- Job: hold up a shaking incubator's thin chamber floor along the rear edge of its drive hatch, where a sponge gasket is squeezed on to it, and let the drive belt through.
- Datum: the top of the housing's bottom sheet, on the machine's midline. The chamber floor, 1 mm stainless sheet, has its underside 30 mm above.
- Two lengthwise bearers stand left and right, 400 mm apart between faces.
- The gasket strip is 15 mm wide and 390 mm long. The whole gasket takes an estimated 2 kN; by area, this strip's share is 2,000 × 5,850 / 32,850 = about 360 N. The gasket is squeezed by only 0.5 mm, so the floor must not sag by much of that.
- The belt runs rearward between 13.5 and 23.5 mm above the datum. Both strands together span 119 mm here.
- Dry space at room temperature. 1,200 a year.

The floor needs a stiff line of support, but a belt has to cross that line close under the floor. A plate on edge does both: S235, 6 mm thick, 400 mm long and 30 mm high, filling the space between bearers, bottom sheet and floor. It is laser-cut, since the belt's way is part of the outline, then welded to the bottom sheet and powder-coated with the housing.

The belt's way is 140 mm wide and 25.5 mm high, open at the foot. It clears the belt by 2 mm above and over 10 mm at each side.

That leaves a bridge 4.5 mm high. It carries 360 × 140 / 390 = 129 N. Its ends run into solid plate 130 mm long, so the bending stress is 129 × 140 / 12 / 20.25 mm³ = 74 MPa. It sags about 0.1 mm, which leaves most of the gasket's 0.5 mm squeeze.

The part in build123d (millimetres):

```python
"""Rear rib."""

from build123d import *

BEARER_H = 30
DRIVE_BEARER_X = 220
DRIVE_BEARER_W = 40
RIB_T, BELT_WAY = 6, (140, 25.5)
UP = (Align.CENTER, Align.CENTER, Align.MIN)
CUT = Mode.SUBTRACT


def upright(y):
    """The plane of (x, z) at y."""
    return Plane.XZ.offset(-y)


belt = True

with BuildPart() as rib:
    Box(2 * DRIVE_BEARER_X - DRIVE_BEARER_W, RIB_T, BEARER_H, align=UP)
    if belt:
        with BuildSketch(upright(0)):
            RectangleRounded(BELT_WAY[0], 2 * BELT_WAY[1], 3)
        extrude(amount=RIB_T, both=True, mode=CUT)

result = rib.part
```
